Inside a controller plug, a small circuit card carries the contact fingers at its front and the solder pads for the wires at its rear. This task covers its outline and edges; the copper is laid out separately. Measure from the card's front edge.
- The port's slot is 7.85 mm wide and made for a card 1.0 mm thick. Its sprung contacts touch both faces, nine a side at 0.75 mm pitch, and must be spread without scraping.
- The plug's housing has a cross wall from 6.5 to 7.5 mm, with an opening 7.85 × 1.2 mm. The card enters from behind.
- Behind that wall the housing is 8.7 mm wide and runs to 18.1 mm. Plastic is moulded round the card there and must still grip at least 3 mm of wire behind it.
- Unplugging drags the card forwards with some 5 N, and it must not slide out.
- Two go in each plug: 200,000 a year.

A routed FR4 card, 1.0 mm thick, gives fingers and wire pads on one piece. I make it 7.65 mm wide, which leaves 0.1 mm a side in both the port and the housing's wall.

To stop it sliding forwards, two lugs widen the card to 8.5 mm. They start at 7.5 mm, so they bear on the back of the cross wall, overlapping its opening by about 0.33 mm a side. At 5 N that is under 8 MPa. They are 1.2 mm long, and the moulded plastic closes in behind them, so the card cannot move back either.

The corners in front of the lugs cannot simply be left square: a 0.8 mm router leaves a 0.4 mm radius there, which would meet the edges of the opening and hold the lugs about 0.13 mm off the wall. So each corner has a relief, a half-round notch of 0.4 mm radius in the card's side, centred 7.1 mm from the front edge, and the lugs sit flat. The notches lie within the wall's thickness, and the 0.2 mm of full width in front of them still centres the card in the opening. That leaves 6.85 mm of card between the notches, and the copper must keep clear of them.

The front edge is bevelled at 30 degrees over 0.4 mm on both faces. That leaves an edge about 0.54 mm thick to enter between the contacts and spread them gradually. The front corners are cut off by 0.4 mm to find the slot. The card is 14.5 mm long, which leaves 3.6 mm behind it for gripping the wires.

CAD program (FreeCAD, mm):

```python
"""Paddle card."""

from math import radians, tan
import FreeCAD as App
import Part
from FreeCAD import Vector

POCKET_Y = 8
CARD_W = 7.65
CARD_T = 1
CARD_L = 14.5
CARD_Y = 0.5
CARD_CORNER = 0.4
LUG_W = 8.5
LUG_Y = POCKET_Y - CARD_Y
LUG_L = 1.2
RELIEF_R = 0.4  # the router's radius; a notch in front of each lug lets it sit flat on the wall
CARD_BEVEL, CARD_BEVEL_L = 30, 0.4


def card_outline():
    """A slot in the housing's middle wall centres the card; the lugs bear on that wall, and the moulded plastic stands behind them."""
    x = CARD_W / 2
    lug_x = LUG_W / 2
    relief_y = LUG_Y - 2 * RELIEF_R
    front = Part.makePolygon([
        Vector(-x, relief_y, 0),
        Vector(-x, CARD_CORNER, 0),
        Vector(-x + CARD_CORNER, 0, 0),
        Vector(x - CARD_CORNER, 0, 0),
        Vector(x, CARD_CORNER, 0),
        Vector(x, relief_y, 0),
    ])
    right_relief = Part.Arc(
        Vector(x, relief_y, 0),
        Vector(x - RELIEF_R, LUG_Y - RELIEF_R, 0),
        Vector(x, LUG_Y, 0),
    ).toShape()
    back = Part.makePolygon([
        Vector(x, LUG_Y, 0),
        Vector(lug_x, LUG_Y, 0),
        Vector(lug_x, LUG_Y + LUG_L, 0),
        Vector(x, LUG_Y + LUG_L, 0),
        Vector(x, CARD_L, 0),
        Vector(-x, CARD_L, 0),
        Vector(-x, LUG_Y + LUG_L, 0),
        Vector(-lug_x, LUG_Y + LUG_L, 0),
        Vector(-lug_x, LUG_Y, 0),
        Vector(-x, LUG_Y, 0),
    ])
    left_relief = Part.Arc(
        Vector(-x, LUG_Y, 0),
        Vector(-x + RELIEF_R, LUG_Y - RELIEF_R, 0),
        Vector(-x, relief_y, 0),
    ).toShape()
    return Part.Face(Part.Wire(front.Edges + [right_relief] + back.Edges + [left_relief]))


def make_paddle_card():
    card = card_outline().extrude(Vector(0, 0, CARD_T))
    drop = CARD_BEVEL_L * tan(radians(CARD_BEVEL))
    bevels = []
    for profile in (
        [(0, 0), (CARD_BEVEL_L, 0), (0, drop)],
        [(0, CARD_T), (0, CARD_T - drop), (CARD_BEVEL_L, CARD_T)],
    ):
        points = [Vector(-CARD_W, y, z) for y, z in profile]
        face = Part.Face(Part.makePolygon(points + points[:1]))
        bevels.append(face.extrude(Vector(2 * CARD_W, 0, 0)))
    return card.cut(bevels).removeSplitter()


result = make_paddle_card()
Part.show(result)
```
